- A rubber diaphragm opens and closes a water valve. This part stiffens its middle, bonded to the back.
- The diaphragm's back is flat to 60 mm radius; outside that it slopes up at 30°.
- Valve shut: the middle rests, through the rubber, on a straight weir with a 12 mm wide flat across the centre, and on a ring ledge that is flat from 55 to 60 mm radius. Between them are open ports. 12.1 bar acts on the back, possibly with nothing below.
- Valve open: 33 mm further back, the part lands on a flat ring in the cover, from 47.4 to 59 mm radius. 12.1 bar then acts from the front, with the back vented.
- Permanently in water.
- Annual need: 600.

The part has to reach the ledge when shut and the cover's ring when open, yet stay on the flat of the rubber. A disc of 116 mm diameter does all three: it overlaps the ledge's flat by 3 mm and stays 1 mm inside the ring's outer edge.

The open position sets the thickness. Supported at 47.4 mm radius, a 5 mm disc sees 1.24 x 1.21 x 47.4² / 5² = 135 MPa at its centre. Annealed 304 stainless yields at about 205 MPa; a 4 mm disc would reach 211 MPa. Shut, a strip across the 49 mm port sees about 87 MPa.

There are no holes, since the bond holds it and nothing has to pass through. That leaves a plain disc, laser cut from sheet without tooling. Tumbling takes off the burr that would otherwise cut the rubber.

CAD program (FreeCAD, mm):

```python
"""Diaphragm plate. Vulcanised onto the diaphragm's back; it lies on weir and ledge and bridges the two openings between them."""

import FreeCAD as App
import Part
from FreeCAD import Vector

PLATE_D = 116
PLATE_T = 5

result = Part.makeCylinder(PLATE_D / 2, PLATE_T)
Part.show(result)
```
